In this toy gearbox the motor lies lengthwise and the remaining gears turn on cross pins. Your gear takes the drive round the corner: 3:1 from the motor, then on to the next wheel at 3.6:1.

Datum: the point where the motor's axis crosses the gear's 2 mm steel pin at right angles.
- Motor pinion: acetal, 10 teeth, module 0.5, 6.1 mm over its tips. It lies from 3 to 10 mm from the pin's axis.
- Next wheel: acetal, 36 teeth, module 0.5, on a parallel pin 11.5 mm away. It lies between 5.2 and 7.2 mm to the right of the datum. Its profile is shifted in by 0.3 module, which makes it 18.7 mm over its tips. On its left side it carries a 10-tooth pinion, 6.1 mm over its tips, which lies between 1.6 and 5.2 mm to the right of the datum.
- Gearbox bosses face the gear at 7.75 mm to the right and 3.9 mm to the left.
- The gearbox floor is 9 mm below the pin's axis.

It runs greased at about 3,200 rpm with up to 3 mN·m. We make 100,000 toys a year, with one such gear in each.

Two sets of teeth on one gear, at this volume and with forces near 1 N, call for a moulding. PA6 is chosen because both mates are acetal, and unlike plastics run with less wear and noise.

A disc of 16.4 mm diameter and 1.3 mm thickness carries 30 face teeth between 7.1 and 8.1 mm radius, and clears the floor by 0.8 mm. The next wheel's own pinion is closer: 11.5 − 8.2 − 3.05 = 0.25 mm from the disc's edge, so the disc can hardly grow. On its other side is a 10-tooth pinion 3 mm long, which overlaps the next wheel by 0.5 mm at each side. The mould parts at the disc, so each set of teeth draws straight.

A face gear is sensitive to tilt. The hub therefore runs on past the motor's axis and makes the gear 11.5 mm long, nearly the whole room between the bosses. With 0.12 mm of play on the pin, the teeth can shift 0.12 × 8.1/11.5 ≈ 0.08 mm, against 0.9 mm of engagement. The hub is only 4.2 mm thick, so it passes the end of the motor pinion.

The part in CadQuery (millimetres):

```python
"""Crown gear. Its long hub keeps it from tilting out of mesh.

Z runs along the pin and points left; z = 0 is the free end of the 10-tooth pinion, 7.7 mm to the right of the datum.
"""

from math import acos, cos, degrees, pi, radians, sin, tan
import cadquery as cq

DRAFT = 0.6  # degrees, on the hub
MODULE = 0.5
SHIFT = 0.3
PINION = 10
CROWN = 30
CROWN_Y = 7.7
CROWN_L = 11.5
WEB_T = 1.3
CROWN_TEETH = (7.1, 8.1, 1.25)
BACKLASH = 0.05
GEAR_PLAY = 0.12
AXLE_D = 2


def toward(degrees, length=1):
    return length * cos(radians(degrees)), length * sin(radians(degrees))


def gear_face(teeth):
    """Involute teeth, 20 degrees; a pinion's profile is shifted out, and a wheel's in."""
    shift, pitch, slant = SHIFT if teeth == PINION else -SHIFT, MODULE * teeth / 2, radians(20)
    base, root, tip = pitch * cos(slant), pitch + MODULE * (shift - 1.25), pitch + MODULE * min(shift + 1, 1.1)

    def flank(r, k, side):
        a = acos(min(base / r, 1))
        half = (pi / 2 + 2 * shift * tan(slant) - BACKLASH / MODULE) / teeth + tan(slant) - slant - tan(a) + a
        return toward(360 * k / teeth + side * degrees(half), r)

    profile = cq.Workplane("XY").moveTo(*flank(root, 0, -1))
    for k in range(teeth):
        up, down = ([flank(r, k, side) for r in (root, (root + 2 * tip) / 3 - 0.1, tip)] for side in (-1, 1))
        profile = (
            profile.threePointArc(up[1], up[2])
            .lineTo(*down[2])
            .threePointArc(down[1], down[0])
            .lineTo(*flank(root, k + 1, -1))
        )
    return profile.close()


def bore(d, z0, z1):
    """A hole along Z with a lead-in at both ends."""
    return (
        cq.Workplane("XZ")
        .polyline([(0, z0), (d / 2 + 0.2, z0), (d / 2, z0 + 0.3), (d / 2, z1 - 0.3), (d / 2 + 0.2, z1), (0, z1)])
        .close()
        .revolve(360, (0, 0), (0, 1))
    )


CROWN_DISC = CROWN_Y - 3.4 - WEB_T  # where the disc starts, along the gear

inner, outer, high = CROWN_TEETH
face = CROWN_DISC + WEB_T


def tooth_end(root, tip):
    return [(-root, face), (root, face), (tip, face + high), (-tip, face + high)]


tooth = (
    cq.Workplane("YZ")
    .workplane(offset=inner)
    .polyline(tooth_end(0.5, 0.2))
    .close()
    .workplane(offset=outer - inner)
    .polyline(tooth_end(0.72, 0.14))
    .close()
    .loft(ruled=True)
)
crown = cq.Workplane("XY").polarArray(0, 0, 360, CROWN).eachpoint(lambda loc: tooth.val().moved(loc))

disc = cq.Workplane("XY", origin=(0, 0, CROWN_DISC)).circle(outer + 0.1).extrude(WEB_T)
hub = (
    cq.Workplane("XY", origin=(0, 0, CROWN_DISC))
    .circle(AXLE_D + 0.1)
    .extrude(CROWN_L - CROWN_DISC, taper=DRAFT)
)

result = (
    gear_face(PINION)
    .extrude(CROWN_DISC)
    .union(disc)
    .union(hub)
    .union(crown)
    .cut(bore(AXLE_D + GEAR_PLAY, 0, CROWN_L))
)
```
